Two pillars hold a mild steel plate, which carries an air cylinder, 57 mm behind the mild steel rear plate of an indexing head; at 60 machines a year that makes 120. Their axes lie 45 mm to each side of the cylinder's axis, where the rear plate has M8 threads and the cylinder's plate has 9 mm holes, and the cylinder's pull of up to 1430 N, about 100 times an hour, presses the two plates together. Taking one pillar's axis as datum, the 29 mm flange of a plug on the rear plate is centred 23 mm further out.

The working load is small: 715 N on each pillar. What matters is a joint that stays tight and square, so I use a plain tube with an M8 screw right through it, tightened from the cylinder's side. The bore is 8.5.

The outside diameter has a limit each way. The plug's flange leaves a radius of 23 − 14.5 = 8.5 mm, so 17 across at most. A fully tightened M8 screw presses with about 17 kN. With 0.5 mm chamfers, a 16 mm tube has 106 mm² of end face and loads the plates with 160 MPa. A 13 mm tube would have 42 mm² and 400 MPa, which crushes mild steel. I take 16.

Turning from C45 bar gives both ends square to the bore. Both pillars must be the same 57 mm long, or the cylinder's plate tilts. Blackening is enough indoors.

The part in CadQuery (millimetres):

```python
"""Pillar."""

import cadquery as cq

REAR_PLATE_Y = (325, 345)
RELEASE_PLATE_Y = (402, 414)
PILLAR_D = 16

bore_d = 8.5
outside = PILLAR_D
length = RELEASE_PLATE_Y[0] - REAR_PLATE_Y[1]
edge = 0.5

result = (
    cq.Workplane("XY")
    .circle(outside / 2)
    .circle(bore_d / 2)
    .extrude(length)
    .faces("|Z")
    .edges()
    .chamfer(edge)
)
```
